- Holds four live M10 studs, where an alternator's 400 V, 87 A leads meet its copper bars.
- Origin: the middle of the board's seat, on top of an earthed steel chassis.
- Studs: hexagon bolts put in from below, at -45, -15, 15 and 45 mm along the board. Heads are 16 mm across flats and 6.4 mm high, and no spanner reaches them.
- The bars lie 25.4 mm above the seat, each on a nut and washer 10.4 mm high together.
- The chassis has a 126 x 36 mm opening under the studs, and M8 threaded posts at -73 and 73 mm.
- Transformer feet limit the board to 23 mm from the middle on one long side and 88 mm at one end.
- Live parts need 5.5 mm through air and 6.3 mm over surfaces to earth and to each other.
- Warm, dusty, shaken at 25 and 50 Hz.
- 300 a year.

The board must insulate, and it must hold studs whose heads are out of reach. GPO-3 is a glass-polyester laminate that resists tracking and is stiff enough to clamp. At 300 a year a moulding tool would not pay, so the board is milled.

The thickness follows from the bars: 25.4 - 10.4 = 15 mm. A slot in the underside, 116 x 16.4 x 7 mm, takes all four heads. They are 16 mm across flats and about 18.5 mm across corners, so they cannot turn while the nuts are tightened. They also sit 0.6 mm below the surface. Above the slot, 8 mm of laminate carries the clamping force.

From the slot's long sides to the edge of the chassis' opening, the underside gives (36 - 16.4) / 2 = 9.8 mm of surface, more than the 6.3 mm asked for. At the slot's ends it gives 5 mm, and the slot's 7 mm wall adds to that. Washers of 20 mm on neighbouring studs stay 10 mm apart.

The outline is 170 x 44 mm, with two 9 mm holes for the M8 bolts.

The part in OpenSCAD (millimetres):

```openscad
// Terminal board, drawn in the generator set's frame: the brief's origin,
// the middle of the seat, lies at [497, 0, 878]. x runs along the board, z up.

$fn = 96;
eps = 0.01;

SIDES = [-1, 1];
CHASSIS_Z = 875;
CHASSIS_T = 3;
BOARD_Z = CHASSIS_Z + CHASSIS_T;
BOARD_T = 15;
BOARD_SIZE = [170, 44];
HEAD_SLOT = [116, 16.4, 7];
STUD_HOLE = 10.2;
MAIN = [497, 950];
MAIN_PITCH = 30;
STUDS = [for (k = [0:3]) [MAIN[0] + MAIN_PITCH * (k - 1.5), 0]];  // L1, L2, L3, N
BOARD_POSTS = [for (s = SIDES) [MAIN[0] + s * 73, 0]];
POST_HOLE = 9;

module centred(at, size, r) {
    translate(at)
        offset(r)
            square([size[0] - 2 * r, size[1] - 2 * r], center = true);
}

module holes(start, end, d, centres) {
    for (c = centres)
        translate([c[0], c[1], start - eps])
            cylinder(d = d, h = end - start + 2 * eps);
}

difference() {
    translate([0, 0, BOARD_Z])
        linear_extrude(BOARD_T)
            centred([MAIN[0], 0], BOARD_SIZE, 6);
    translate([0, 0, BOARD_Z - eps])
        linear_extrude(HEAD_SLOT[2] + eps)
            centred([MAIN[0], 0], [HEAD_SLOT[0], HEAD_SLOT[1]], 6.5);
    holes(BOARD_Z, BOARD_Z + BOARD_T, POST_HOLE, BOARD_POSTS);
    holes(BOARD_Z, BOARD_Z + BOARD_T, STUD_HOLE, STUDS);
}
```
